Two of these sliding jaws, one turned half round against the other, fill a hard-anodised channel 15 mm wide, 17.6 mm deep and 36.5 mm long in a small air gripper; 3,000 are needed a year. From the middle of the channel floor, a housing rib 4.4 mm high and 2.3 mm deep begins 4.5 mm down each wall, and a wedge 6 mm high travels from 0.3 to 10.3 mm down, its hub reaching 3 mm and its drive rib, 5 mm wide along the jaw, 5 mm from the centre plane, the rib sloping 0.8 mm sideways per millimetre, to move the jaw 8 mm with some 290 N on a flank, or about 490 N if this jaw alone is blocked. A wing on the hub, its face also 3 mm from the centre plane, reaches 7 mm from the wedge's axis toward the jaw's tail and bears on the jaw against the wedge's twist; a 5.94 mm rod carries the wedge through the channel floor. The outer end takes a customer's finger on two M4 screws 9 mm apart, located by 6 mm sleeves sunk 2 mm, and carries 225 N of pull or 100 N sideways at 70 mm, greased for life.

Sliding under load on every side calls for a hard skin over a tough core, so the jaw is 16MnCr5, milled soft, case-hardened and ground on the faces that guide or drive.

It runs the full 36.5 mm, so 28.5 mm stays guided when open. The slanted slot is 5.02 mm wide along the jaw, 0.02 mm over the drive rib; square to its flanks it is 3.92 mm, which the cutter and the grinding wheel must fit. It is cut 5.25 mm from the centre plane, just past the guide groove's floor at 5.05 mm, so the two open into each other and no thin web is left to crack in hardening. A notch at its end clears the grinding wheel.

A shallower pocket, 3.04 mm deep, makes room for the hub, its wing and the rod; its floor, 0.04 mm from the wing, keeps the wedge from twisting. Ramps 0.2 mm high on the foot, groove and tail let a side-loaded jaw ride back in. The finger seat stands 0.1 mm above the rest, so the finger clears the housing.

The part in CadQuery (millimetres):

```python
"""Jaw. The front jaw, which opens toward +x; the rear one is the same piece, turned half round."""

import math
import cadquery as cq

LENGTH = 36.5
EDGE_BREAK = 0.2
LEAD_IN = 0.3
CHANNEL_W, CHANNEL_H = 15, 17.6
RIB_FOOT, RIB_H, RIB_W = 4.5, 4.4, 2.3
PITCH = {3: 0.5, 4: 0.7, 5: 0.8}
CORE = {d: d - p for d, p in PITCH.items()}
POINT = 140  # angle of the drills' points
STROKE = 8  # of each jaw
TRAVEL = 10  # of the piston
SLOPE = STROKE / TRAVEL
WEDGE_H = 6
WEDGE_RIB = 5
WEDGE_GAP = 0.2  # from each rib to the housing's, so that the wings alone take the wedge's twist
WEDGE_T = CHANNEL_W - 2 * RIB_W - 2 * WEDGE_GAP  # over both ribs
WEDGE_HUB_T = 6
WING = 7
WING_PLAY = 0.04
END_ROOM = 0.3  # between the wedge and the channel's floor or the pocket's end, with the piston on a stop
PLAY = 0.02  # at each guiding face; the housing's coat takes 0.0125 of it
JAW_INNER = 0.01  # each inner face from the centre plane
JAW_OUTER = CHANNEL_W / 2 - PLAY
JAW_GROOVE_Y = CHANNEL_W / 2 - RIB_W - 0.15  # clear of the rib's crest
GROOVE_NEAR, GROOVE_FAR = RIB_FOOT - PLAY, RIB_FOOT + RIB_H + PLAY
RAMP, GUIDE_RAMP_L, TAIL_RAMP_L = 0.2, 1, 2  # at the ends of the foot and the groove's flanks, and on the tail's inner face
PAD_L, PAD_H = 18, 0.1  # the finger's seat
JAW_H = CHANNEL_H + PAD_H
BACKLASH = 0.02
SLOT_W, SLOT_R = WEDGE_RIB + BACKLASH, 1.1
SLOT_FLOOR = WEDGE_T / 2 + 0.25  # it opens into the guide groove, where the housing's rib covers it
SLOT_END = WEDGE_H + TRAVEL + 2 * END_ROOM
RELIEF_FLOOR = WEDGE_HUB_T / 2 + WING_PLAY  # room for the rod, the hub and a wing; the other jaw covers it
RELIEF_NEAR, RELIEF_KNEE = 3.1, WEDGE_H + END_ROOM + 0.5
RELIEF_MOUTH, RELIEF_FAR = STROKE + RELIEF_NEAR, STROKE + WING + END_ROOM
FINGER_SCREW, FINGER_THREAD, FINGER_DRILLED = 4, 7, 8.1  # ending short of the guide groove
FINGER_PITCH, FINGER_EDGE, FINGER_Y = 9, 4.5, CHANNEL_W / 4
FINGER_X = [LENGTH / 2 - FINGER_EDGE - k * FINGER_PITCH for k in range(2)]
SLEEVE_SEAT_D = 6
SLEEVE_SUNK = 2


def point_length(d):
    return d / 2 / math.tan(math.radians(POINT / 2))


def jaw_corners():
    """A jaw's outline (x, z), with a ramp at each end of its foot."""
    end = [(LENGTH / 2 - GUIDE_RAMP_L, -PLAY), (LENGTH / 2, -PLAY - RAMP), (LENGTH / 2, LEAD_IN - JAW_H), (LENGTH / 2 - LEAD_IN, -JAW_H)]
    return end + [(-x, z) for x, z in reversed(end)]


def groove_corners():
    """The guide groove (x, z), which flares at both ends."""
    end = [(LENGTH / 2 - GUIDE_RAMP_L, -GROOVE_NEAR), (LENGTH / 2, RAMP - GROOVE_NEAR), (LENGTH / 2, -RAMP - GROOVE_FAR), (LENGTH / 2 - GUIDE_RAMP_L, -GROOVE_FAR)]
    return end + [(-x, z) for x, z in reversed(end)]


def slanted(width, start, end):
    """Corners (x, z) of a band along the front rib of the wedge, from start to end below its root."""
    middle = [-SLOPE * h for h in (start, end)]
    return [(middle[0] - width / 2, -start), (middle[1] - width / 2, -end), (middle[1] + width / 2, -end), (middle[0] + width / 2, -start)]


def slot_corners(lead=1):
    """The slot in a jaw, in the jaw's x and z; it runs out through the jaw's foot."""
    return [(x, z - END_ROOM) for x, z in slanted(SLOT_W, -lead, SLOT_END - END_ROOM)]


def run_out():
    """Both centres (x, z) of the notch at the slot's end, which clears the rib's tip and the grinding wheel."""
    return [(SLOT_R - RELIEF_FAR, SLOT_R - SLOT_END), (-SLOPE * (SLOT_END - SLOT_R - END_ROOM), SLOT_R - SLOT_END)]


def relief_corners(lead=1):
    """Corners (x, z) of the room that the rod and the wedge's hub and wing sweep in a jaw."""
    shoulder = RELIEF_NEAR - SLOPE * (SLOT_END - RELIEF_KNEE)
    mouth = RELIEF_MOUTH - lead * (RELIEF_FAR - RELIEF_MOUTH) / TRAVEL
    return [(-mouth, lead), (-RELIEF_FAR, -TRAVEL), (-RELIEF_FAR, -SLOT_END), (shoulder, -SLOT_END), (RELIEF_NEAR, -RELIEF_KNEE), (RELIEF_NEAR, lead)]


def rounded_polygon(corners):
    """A pocket's outline, rounded at all corners but the two at its open top."""
    return cq.Sketch().polygon([*corners, corners[0]]).vertices("not >Y").fillet(SLOT_R)


jaw = (
    cq.Workplane("XZ")
    .workplane(offset=JAW_INNER)
    .polyline(jaw_corners())
    .close()
    .extrude(JAW_OUTER - JAW_INNER)
)
jaw = jaw.faces("<Y").edges().chamfer(LEAD_IN)
jaw = jaw.faces(">Y").edges().chamfer(EDGE_BREAK)

# guide groove, and the step behind the finger's pad
groove = (
    cq.Workplane("XZ")
    .workplane(offset=JAW_GROOVE_Y)
    .polyline(groove_corners())
    .close()
    .extrude(JAW_OUTER - JAW_GROOVE_Y)
)
step = (
    cq.Workplane("XY", origin=(-LENGTH / 2 - PAD_L, 0, -JAW_H))
    .box(LENGTH, CHANNEL_W, PAD_H, centered=(False, True, False))
)
jaw = jaw.cut(groove).cut(step)

# ramp on the tail, which rides back onto the other jaw from wide open
tail_ramp = (
    cq.Workplane("XY")
    .polyline([(TAIL_RAMP_L - LENGTH / 2, -JAW_INNER), (-LENGTH / 2, -JAW_INNER), (-LENGTH / 2, -JAW_INNER - RAMP)])
    .close()
    .extrude(-JAW_H)
)
jaw = jaw.cut(tail_ramp)

# slanted slot for the wedge's rib, and the shallower room for its hub and wing and for the rod
slot = cq.Workplane("XZ").placeSketch(rounded_polygon(slot_corners())).extrude(SLOT_FLOOR)
(notch_start, notch_z), (notch_end, _) = run_out()
notch = (
    cq.Workplane("XZ")
    .center((notch_start + notch_end) / 2, notch_z)
    .slot2D(notch_end - notch_start + 2 * SLOT_R, 2 * SLOT_R)
    .extrude(SLOT_FLOOR)
)
relief = cq.Workplane("XZ").placeSketch(rounded_polygon(relief_corners())).extrude(RELIEF_FLOOR)
jaw = jaw.cut(slot).cut(notch).cut(relief)

# finger screws, each with the seat of a centring sleeve
core = CORE[FINGER_SCREW]
finger_hole = (
    cq.Workplane("XZ")
    .polyline([
        (0, 0),
        (SLEEVE_SEAT_D / 2 + EDGE_BREAK, 0),
        (SLEEVE_SEAT_D / 2, EDGE_BREAK),
        (SLEEVE_SEAT_D / 2, SLEEVE_SUNK),
        (FINGER_SCREW / 2, SLEEVE_SUNK),
        (FINGER_SCREW / 2, FINGER_THREAD),
        (core / 2, FINGER_THREAD),
        (core / 2, FINGER_DRILLED),
        (0, FINGER_DRILLED + point_length(core)),
    ])
    .close()
    .revolve(360, (0, 0, 0), (0, 1, 0))
)
for x in FINGER_X:
    jaw = jaw.cut(finger_hole.translate((x, -FINGER_Y, -JAW_H)))

result = jaw
```
